The left hip case of a balancing robot is closed by an outer plate; five a year. Datum: hip axis, x back, y up, z outward from the plate's inner face.

- Shell's edge: cord round (x,y,r) (0,0,62) (65,75,18) (49,134,32) (−16,140,26) (−86,66,70) (−106,42,53).
- Bearings: 52×7 at (0,0) and 22×7 at (65,75), outer faces z 10; 22×7 at (−5,111) (−83,55), z 7.
- M3 threads in the shell: (74.5,115) (32.5,160) (−20,158) (−42,149.5) (−98.5,129.5) (−136,103) (−149,61) (−140,19) (−19,−47); they scatter by 0.7.
- M4 screws: (−104.5,−10) (−65.5,−28) (29,60).
- M4 bolts in 6 mm sleeves, shoulders z −2: (−55.4,136.2) (−85.6,125.8) (71.5,132.9) (48.5,155.1).
- A turning lug, 16 wide, 34–50 from the hip, z −15 to −1, must stop at −59° and −17° on 6 mm pads, at 22 N m.
- The thigh swings past at z 12.

Bearings at two heights, stops inside and a free outline would need a costly tool or much milling. At five a year the plate is printed in PA12 powder; its bearing seats are bored.

The base is 4 mm thick. Two raised steps, to z 7 and z 10, give the bearings their depth and stay 2 mm inside the thigh's path. They are hollow behind, with skins of 2.5 and 3 mm, and the base is pocketed 2 mm deep between ribs that join the bearings to the bolts.

The lug strikes with 22 / 0.042 = 524 N. Each stop is a solid buttress 15 mm tall that widens toward its root, and ribs tie it to the hip's boss and the step's rim.

The shell's screws stand far apart in two prints, so their holes are 3.6 mm, which lets a screw start 0.3 mm off. Its countersunk head then centres itself, so the shell's thin wall bends by the whole 0.7 mm. The sleeves' 6 mm holes fit closely, as they keep the bearings in line; they are bored in the same setting as the seats and then reamed, since a reamer alone would follow the printed hole, which may lie tenths off.

The model, in CadQuery:

```python
"""Side plate left. Z is measured from the robot's middle: the plate's inner face, z 0 in the brief, is at z 126 here."""

import math
import cadquery as cq

CENTRE = (0, 0)
THIGH_ANGLE = -34
HIP_RANGE = (-25, 17)  # degrees that the thigh turns each way from THIGH_ANGLE, to -59 and -17
PIVOT = (65, 75)
MOTOR, COUNTER = (-5, 111), (-83, 55)
OUTLINE = [(0, 0, 62), (*PIVOT, 18), (49, 134, 32), (-16, 140, 26), (-86, 66, 70), (-106, 42, 53)]
STEP_1 = [(0, 0, 62), (*PIVOT, 18), (*MOTOR, 21), (*COUNTER, 21)]
STEP_2 = [(0, 0, 60), (*PIVOT, 16)]
PLATE_IN, PLATE_OUT, STEP_1_OUT, STEP_2_OUT = 126, 130, 133, 136
BAND_SCREWS = [(74.5, 115), (32.5, 160), (-20, 158), (-42, 149.5), (-98.5, 129.5), (-136, 103)]
HEEL_SCREW = (-19, -47)
BAND_HOLE = 3.6  # the band's screws stand far apart in two prints, so their holes are ISO 273 coarse
PAD_SCREWS = [(-149, 61), (-140, 19)]
POST_SCREWS = [(-104.5, -10), (-65.5, -28)]
TRAY_BOLT = (29, 60)
POST_D = 9
SLEEVE_HOLE = 6
SLEEVE_SEAT = 124
TUBES = [((-70.5, 131), 19), ((60, 144), -44)]
FLANGE_BOLTS = 16
LUG_W, STOP_SPAN, STOP_AT, STOP_T, STOP_HEEL = 16, (34, 50), (111, 125), 6, [(37, 36), (20, 27)]
B608 = (8, 22, 7)
B6808 = (40, 52, 7)
NYLON_PRESS = 0.08


def polar(r, angle, at=CENTRE):
    return at[0] + r * math.cos(math.radians(angle)), at[1] + r * math.sin(math.radians(angle))


def heading(a, b):
    return math.degrees(math.atan2(b[1] - a[1], b[0] - a[0]))


TUBE_BOLTS = [polar(way * FLANGE_BOLTS, slant, at) for at, slant in TUBES for way in (1, -1)]
STOPS = [(THIGH_ANGLE + end, way) for end, way in zip(HIP_RANGE, (-1, 1))]


def level(z):
    return cq.Workplane("XY", origin=(0, 0, z))


def cord(circles, grow=0.0):
    """For each circle (x, y, r) that a cord passes, anticlockwise: start, middle and end of its arc."""
    ring = [((x, y), r + grow) for x, y, r in circles]
    normals = [heading(a, b) - math.degrees(math.acos((p - q) / math.dist(a, b))) for (a, p), (b, q) in zip(ring, ring[1:] + ring[:1])]
    return [[polar(r, before + part * ((after - before) % 360), at) for part in (0, 0.5, 1)] for (at, r), before, after in zip(ring, normals[-1:] + normals, normals)]


def wrap(circles, z, grow=0.0):
    """The outline that a cord takes round circles."""
    (start, middle, end), *others = cord(circles, grow)
    outline = level(z).moveTo(*start).threePointArc(middle, end)
    for start, middle, end in others:
        outline = outline.lineTo(*start).threePointArc(middle, end)
    return outline.close()


def loft(lower, upper):
    return cq.Workplane(obj=cq.Solid.makeLoft([lower.val(), upper.val()], True))


def rods(places, d, z0, z1):
    """Round bosses, or holes, from z0 to z1."""
    return level(z0).pushPoints(places).circle(d / 2).extrude(z1 - z0)


def cones(places, d0, d1, z0, z1):
    (z0, d0), (z1, d1) = sorted([(z0, d0), (z1, d1)])
    cone = cq.Solid.makeCone(d0 / 2, d1 / 2, z1 - z0)
    return level(z0).pushPoints(places).eachpoint(lambda loc: cone.moved(loc), True)


def countersunk(body, places, thread, face, back, hole=None):
    """Clearance holes with the seat for an ISO 10642 head."""
    hole, head = hole or {3: 3.4, 4: 4.5}[thread], 2.24 * thread
    return body.copyWorkplane(level(face)).pushPoints(places).cskHole(hole, head, 90, depth=face - back)


def lead_in(places, d, face, back, size=0.5):
    return cones(places, d + 2 * size, d, face, face + math.copysign(size, back - face))


def bearing_seat(body, place, bearing, face, back):
    """A seat with a lead-in, and a shoulder that only the outer ring touches."""
    seat = bearing[1] - NYLON_PRESS
    return (
        body.cut(rods([place], bearing[1] - 3.5, face, back))
        .cut(rods([place], seat, face, face - bearing[2]))
        .cut(lead_in([place], seat, face, back))
    )


def stop_section(points, angle, way, z):
    """An outline given along and across the thigh as it stands at one end of its range."""
    return level(z).polyline([polar(way * y, angle + 90, polar(x, angle)) for x, y in points[::way]]).close()


plate = (
    wrap(OUTLINE, PLATE_IN)
    .extrude(PLATE_OUT - 1 - PLATE_IN)
    .union(loft(wrap(OUTLINE, PLATE_OUT - 1), wrap(OUTLINE, PLATE_OUT, -1)))
    .union(loft(wrap(STEP_1, PLATE_OUT, -1), wrap(STEP_1, STEP_1_OUT, -3)))
    .union(loft(wrap(STEP_2, STEP_1_OUT, -1), wrap(STEP_2, STEP_2_OUT, -2.5)))
)

# The steps are hollow behind, and the plate is pocketed between ribs
plate = plate.cut(wrap(STEP_1, PLATE_IN, -7).extrude(STEP_1_OUT - PLATE_IN - 2.5))
plate = plate.cut(wrap(STEP_2, PLATE_IN, -6).extrude(STEP_1_OUT - PLATE_IN))
pockets = wrap(OUTLINE, PLATE_IN, -5).extrude(2).cut(wrap(STEP_1, PLATE_IN, -1).extrude(2))
for places in (BAND_SCREWS, PAD_SCREWS + POST_SCREWS, TUBE_BOLTS):
    pockets = pockets.cut(rods(places, 15, PLATE_IN, PLATE_IN + 2))
for a, b in ((MOTOR, TUBE_BOLTS[0]), (MOTOR, TUBE_BOLTS[3]), (COUNTER, TUBE_BOLTS[1]), (COUNTER, PAD_SCREWS[0]), (COUNTER, POST_SCREWS[0])):
    pockets = pockets.cut(wrap([(*a, 1.5), (*b, 1.5)], PLATE_IN).extrude(2))
plate = (
    plate.cut(pockets)
    .union(rods([CENTRE], 62, PLATE_IN, STEP_1_OUT))
    .union(rods([PIVOT], 29, PLATE_IN, STEP_1_OUT))
    .union(rods([MOTOR, COUNTER], 30, PLATE_IN - 1.5, PLATE_OUT + 1))
    .union(rods(TUBE_BOLTS, POST_D + 3, SLEEVE_SEAT, PLATE_IN))
    .union(rods([TRAY_BOLT, HEEL_SCREW], 13, PLATE_IN, STEP_1_OUT))
)

# The buttresses of the hip's stops spread into solid roots, which ribs tie to the hub's boss and the step's rim
for angle, way in STOPS:
    face = [(r, LUG_W / 2 + STOP_T) for r in STOP_SPAN]
    tip = [(x + (heel_x - x) / 2, y + (heel_y - y) / 2) for (x, y), (heel_x, heel_y) in zip(face[::-1], STOP_HEEL)]
    buttress = loft(stop_section(face + tip, angle, way, STOP_AT[0]), stop_section(face + STOP_HEEL, angle, way, PLATE_IN))
    root = (
        stop_section([(28, 2), (56, 2), (56, 18), (40, 42), (14, 25)], angle, way, PLATE_IN)
        .extrude(STEP_1_OUT - PLATE_IN)
        .union(wrap([(*polar(r, angle + way * 58), 2) for r in (28, 80)], PLATE_IN).extrude(STEP_1_OUT - PLATE_IN))
        .intersect(wrap(STEP_2, PLATE_IN, -5).extrude(STEP_1_OUT - PLATE_IN))
    )
    plate = plate.union(buttress).union(root)

plate = bearing_seat(plate, CENTRE, B6808, STEP_2_OUT, PLATE_IN)
plate = bearing_seat(plate, PIVOT, B608, STEP_2_OUT, PLATE_IN)
for place in (MOTOR, COUNTER):
    plate = bearing_seat(plate, place, B608, STEP_1_OUT, PLATE_IN - 2)
plate = countersunk(plate, BAND_SCREWS + PAD_SCREWS, 3, PLATE_OUT, PLATE_IN, hole=BAND_HOLE)
plate = countersunk(plate, [HEEL_SCREW], 3, STEP_2_OUT, PLATE_IN, hole=BAND_HOLE)
plate = countersunk(plate, TUBE_BOLTS + POST_SCREWS, 4, PLATE_OUT, PLATE_IN)
plate = plate.cut(rods(TUBE_BOLTS, SLEEVE_HOLE, SLEEVE_SEAT, PLATE_OUT))
plate = plate.cut(lead_in(TUBE_BOLTS, SLEEVE_HOLE, SLEEVE_SEAT, PLATE_OUT, 0.4))
plate = countersunk(plate, [TRAY_BOLT], 4, STEP_2_OUT, PLATE_IN)

result = plate
```
